A robot charges through two metal faces in its nose, against which a dock presses sprung contacts at 4 A, behind a 5 A fuse. Each face lies on a plastic pad 13 mm wide and 8 mm high. Beside the pad, 8.6 mm to each side of its middle, are slots 1.1 mm wide and 8.2 mm high; from the pad's face to the inside of the wall is 4 mm, and the charging lead is soldered on behind. The contact is glued in. Damp, cleaning agents and a docking every night are normal, and 6,000 a year are wanted.

The face must conduct, resist wear and take solder, so I choose phosphor bronze, 0.8 mm thick. It is laser-cut and bent to a U.

Bare bronze falls short: damp and cleaning agents tarnish it, and the film heats the spot where the dock's contacts press. A film of 0.1 Ω makes 1.6 W there at 4 A, over a plastic pad. So the part gets 5 µm of nickel all over, plated after bending, so that it covers the cut edges and doesn't crack in the bends. The legs, 0.81 mm thick with it, fit their 1.1 mm slots, and take solder with an active flux.

The face is 18 × 8 mm. At 5 A the strip's 6.4 mm² carries only 0.8 A/mm², so the strip itself stays cool; the width serves the dock's aim.

The inside bend radius is 1.6 mm, twice the thickness. That leaves 13.2 mm of flat between the bends, just enough to lie on the 13 mm pad without riding up on its edges.

Two legs pass through the slots, which stop the face from turning or sliding under the dock's contacts. They reach 9 mm behind the face's underside. With 4 mm of wall that leaves 5 mm inside, enough to solder a lead to either leg.

The part in build123d (millimetres):

```python
"""Charging contact. Its legs take the charging leads."""

import math
from build123d import *

CONTACT_W = 18
CONTACT_H = 8
CONTACT_T = 0.8  # the bronze alone; 0.005 of nickel is plated on all over after bending


def point(axis, u, v, w):
    return Vector(*{"z": (u, v, w), "x": (w, u, v), "y": (u, w, v)}[axis])


def tan(degrees):
    return math.tan(math.radians(degrees))


def outline(corners, w=0.0, axis="z", inset=0.0):
    """A closed sketch through corners (u, v) or (u, v, radius), drawn in by inset."""
    spots = [Vector(*c[:2]) for c in corners]
    hand = math.copysign(1, sum(a.cross(b).Z for a, b in zip(spots, spots[1:] + spots[:1])))
    ends = []
    for k, spot in enumerate(spots):
        come, go = (spot - spots[k - 1]).normalized(), (spots[(k + 1) % len(spots)] - spot).normalized()
        spot += Vector(-come.Y - go.Y, come.X + go.X) * (hand * inset / (1 + come.dot(go)))
        r = corners[k][2] if len(corners[k]) > 2 else 0
        if r:
            r, half = max(r - inset * math.copysign(1, hand * come.cross(go).Z), 0.2), math.acos(come.dot(go)) / 2
            ends.append((spot - come * r * math.tan(half), spot + (go - come).normalized() * r * (1 / math.cos(half) - 1), spot + go * r * math.tan(half)))
        else:
            ends.append((spot,))
    ends, edges = [[point(axis, p.X, p.Y, w) for p in end] for end in ends], []
    for end, following in zip(ends, ends[1:] + ends[:1]):
        if len(end) == 3:
            edges.append(Edge.make_three_point_arc(*end))
        if (end[-1] - following[0]).length > 1e-6:
            edges.append(Edge.make_line(end[-1], following[0]))
    return Wire(edges)


def prism(corners, w0, w1, draft=0.0, axis="z", inset=0.0):
    """An outline extruded from w0 to w1; it narrows toward w1 by the draft."""
    if draft:
        return Solid.make_loft([outline(corners, w0, axis, inset), outline(corners, w1, axis, inset + abs(w1 - w0) * tan(draft))], ruled=True)
    return Solid.extrude(Face(outline(corners, w0, axis, inset)), point(axis, 0, 0, w1 - w0))


def band(path, thickness):
    """The corners of a strip that has one face on the path (u, v, inside radius) and its thickness to the left."""
    spots, near, far = [Vector(*c[:2]) for c in path], [], []
    for k, spot in enumerate(spots):
        come, go = (spots[max(k, 1)] - spots[max(k, 1) - 1]).normalized(), (spots[min(k + 1, len(spots) - 1)] - spots[min(k + 1, len(spots) - 1) - 1]).normalized()
        other = spot + Vector(-come.Y - go.Y, come.X + go.X) * (thickness / (1 + come.dot(go)))
        r, left = path[k][2] if len(path[k]) > 2 else 0, come.cross(go).Z > 0
        near.append((spot.X, spot.Y, r and r + thickness * left))
        far.append((other.X, other.Y, r and r + thickness * (not left)))
    return near + far[::-1]


def grow(*features):
    add(list(features))


half = CONTACT_W / 2
with BuildPart() as part:
    grow(prism(band([(half, -9), (half, CONTACT_T, 2 * CONTACT_T), (-half, CONTACT_T, 2 * CONTACT_T), (-half, -9)], CONTACT_T), -CONTACT_H / 2, CONTACT_H / 2, axis="y"))

result = part.part
```
